Please design the piece that closes the back of a thin metal foot trough worn inside a shoe. Take the point on the trough's floor under the ankle as datum, x rearward along the floor. The walls lean out 9° and would meet the floor 31.5 mm either side of the middle at x = 36, spreading 3.5° a side toward the toes. The corner between floor and wall has a 25 mm radius.

The metal stops at a bare edge about 46 to 53 mm back, while the heel goes on to about 70 mm. The wearer's weight presses through your piece into the shoe's sole. Trough and a soft lining already take 3 mm of the 5 mm allowed under the heel. It gets sweaty. Twenty a year, shaped to each wearer.

The heel is rounded in two directions, which sheet metal can't follow without a forming tool. Sintered PA12 can, and each wearer's shape is only a new file.

The outside copies the trough at a 0.15 mm gap for glue: same lean, same spread, same 25 mm corner, carried on as a round heel. The wall is 0.9 mm, so with the glue it takes 1.05 mm of the 2 mm left under the heel. It needs no stiffness of its own there, because the shoe's sole lies right beneath it.

It starts 18 mm behind the datum, so it overlaps the metal by about 30 mm along the floor, and by less up the walls. That gives the glue its area and covers the lower part of the bare edge. From there the rim rises in a curve to nearly 27 mm at the back.

The rim crosses the metal's edge about 24 mm above the floor. Higher up that edge stays bare beside the heel and can chafe it, so the trough's designer is asked to round it on both faces to a 0.5 mm radius, from 20 mm above the floor upward, before the metal is painted. The rounding starts 4 mm below the cup's rim, so no sharp edge is left between them.

The model, in CadQuery:

```python
"""Heel cup.

The origin is on the ankle axis, 85 above the datum on the trough's floor; +x is rearward, +z up, and the floor falls 3 degrees toward the heel.
"""

import math
import cadquery as cq

GLUE_GAP = 0.15
FLOOR_Z = -85
SOLE_PITCH = 3
HEEL_X, HEEL_HALF, BILGE_R, SOLE_TAPER, WALL_LEAN = 36, 31.5, 25, 3.5, 9  # 72 wide outside at the heel, for a large trainer
CUP_WALL, HEEL_CUP_EDGE = 0.9, [(18, 0), (24, 11), (38, 21), (75, 27)]  # sheet takes no double curve, so the heel's cup is nylon
LEAF_T = 4
LEAF_IN = 44
WALL_Y = LEAF_IN + LEAF_T

PITCH = math.radians(SOLE_PITCH)
SOLE = cq.Plane(
    origin=(FLOOR_Z * math.sin(PITCH), 0, FLOOR_Z * math.cos(PITCH)),
    xDir=(math.cos(PITCH), 0, -math.sin(PITCH)),
    normal=(math.sin(PITCH), 0, math.cos(PITCH)),
)  # the top of the floor


def heel_last(inside):
    """The heel as the trough holds it, rounded off behind, and so much smaller all round."""
    long, half = 2 * HEEL_X, HEEL_HALF - inside * math.tan(math.radians(45 - WALL_LEAN / 2))
    s, c = math.sin(math.radians(SOLE_TAPER)), math.cos(math.radians(SOLE_TAPER))
    toe_x, toe_half = HEEL_X - long, half + long * s
    return (
        cq.Workplane(SOLE)
        .workplane(offset=inside)
        .moveTo(HEEL_X + half * s, -half * c)
        .threePointArc((HEEL_X + half, 0), (HEEL_X + half * s, half * c))
        .lineTo(toe_x + toe_half * s, toe_half * c)
        .threePointArc((toe_x - toe_half, 0), (toe_x + toe_half * s, -toe_half * c))
        .close()
        .extrude(2 * BILGE_R, taper=-WALL_LEAN)
        .faces("<Z")
        .edges()
        .fillet(BILGE_R - inside)
    )


def heel_shell(inside, wall, edge):
    """A skin over the heel, cut off along an edge that rises from the floor to the back."""
    (front, _), (rear, _) = edge[0], edge[-1]
    below_edge = (
        cq.Workplane(cq.Plane(origin=SOLE.origin, xDir=SOLE.xDir, normal=(0, -1, 0)))
        .moveTo(*edge[0])
        .spline(edge[1:], includeCurrent=True)
        .lineTo(rear, -1)
        .lineTo(front, -1)
        .close()
        .extrude(WALL_Y, both=True)
    )
    return heel_last(inside).cut(heel_last(inside + wall)).intersect(below_edge)


def make_heel_cup():
    """Glued into the trough, it covers the lower part of the sheet's rear edge and closes the heel."""
    return heel_shell(GLUE_GAP, CUP_WALL, HEEL_CUP_EDGE)


result = make_heel_cup()
```
